- Lets a folding carrying handle lie within a case wall, and passes its load into the wall, a 10 mm board.
- Datum: the dish's centre on the board's outer face; y points to the hinge.
- Handle: a rod frame 122 mm wide. Its hinge axis is at y = 27.3 mm, 6.5 mm below the face, with bushes 15 mm in diameter. The grip, 17 mm thick, is 54 mm from the axis.
- A hinge retainer fastens to the dish with 5 mm rivets at (0, 45.5), (±53, 45.5) and (±74, 29), and 4 mm rivets at (±15, 9.5) and (±45, 9.5).
- The board's opening is 128 x 76 mm, centred on (0, -1), its outer edge chamfered 1.6 mm to clear the dish's bend, with bays 11 mm wide for the heads of the 5 mm rivets behind the flange.
- Behind the board there is a pocket in the padding, 173 x 118 mm and 10 mm deep.
- Load: 500 N along the wall toward the hinge, on the grip swung straight out.
- Rain must not pass through.
- 3,000 a year.

The wall is thinner than the handle, so the dish passes through the board into the pocket behind. Drawn in one piece from 1.2 mm DC01 steel and zinc plated, it stays closed to rain, since rivets fill every hole.

- The recess is 124 x 72 mm, which gives the frame 1 mm on each side.
- It is 15.4 mm deep, so the 15 mm bushes turn between its floor and the level of the flange with 0.4 mm to spare. The folded grip rises only 2.8 mm above the board.
- At the back, floor and rivet heads reach 15.4 + 2.4 = 17.8 mm below the outer face; 20 mm is free.
- The flange is 165 x 110 mm with ten 4.2 mm holes for blind rivets. The load acts 47.5 mm out from the board and tries to lift the flange's far edge: 500 x 47.5 / 100 mm = 240 N, or about 60 N on each of the four rivets there.

CAD program (CadQuery, mm):

```python
"""Handle dish."""

import cadquery as cq

T = 1.2
DRAW_R, RECESS_R, FLANGE_R = 2.4, 7, 20
SMALL_HOLE = 4.2
HANDLE = (165, 110)
HANDLE_RECESS = (124, 72, -1, 15.4, T)
HANDLE_HOLES = [(24, -46), (71, -43), (74, 0), (71, 43.5), (24, 45.5)]
FLANGE_RIVETS, FLANGE_RIVET_D = [(0, 45.5), (53, 45.5), (74, 29)], 5
FOOT_RIVETS = [(15, 9.5), (45, 9.5)]


def pairs(points, at=0):
    """The points and their mirror images, about x = at."""
    return list(dict.fromkeys((at + s * x, y) for x, y in points for s in (-1, 1)))


def dish_form(recess, t):
    """All that lies behind a dish's hidden face (t = 0) or its seen face (t = its sheet)."""
    w, h, middle, depth, sheet = recess
    pocket = (
        cq.Workplane("XY", origin=(0, middle, t - depth))
        .rect(w + 2 * (sheet - t), h + 2 * (sheet - t))
        .extrude(depth)
        .edges("|Z")
        .fillet(RECESS_R + sheet - t)
        .faces("<Z")
        .edges()
        .fillet(DRAW_R + sheet - t)
    )
    form = (
        cq.Workplane("XY", origin=(0, middle, -40))
        .rect(w + 100, h + 100)
        .extrude(40 + t)
        .cut(pocket)
    )
    mouth = form.faces(">Z").val().innerWires()[0]
    return form.newObject(mouth.Edges()).fillet(DRAW_R + t)


HANDLE_PIERCED = [(SMALL_HOLE, pairs(HANDLE_HOLES + FOOT_RIVETS)), (FLANGE_RIVET_D + 0.2, pairs(FLANGE_RIVETS))]
recess = HANDLE_RECESS
width, height = HANDLE
radius = FLANGE_R
holes = HANDLE_PIERCED

part = (
    cq.Workplane("XY")
    .box(width, height, 40)
    .edges("|Z")
    .fillet(radius)
    .intersect(dish_form(recess, recess[4]))
    .cut(dish_form(recess, 0))
)
for d, points in holes:
    part = part.cut(cq.Workplane("XY").pushPoints(points).circle(d / 2).extrude(20, both=True))

result = part
```
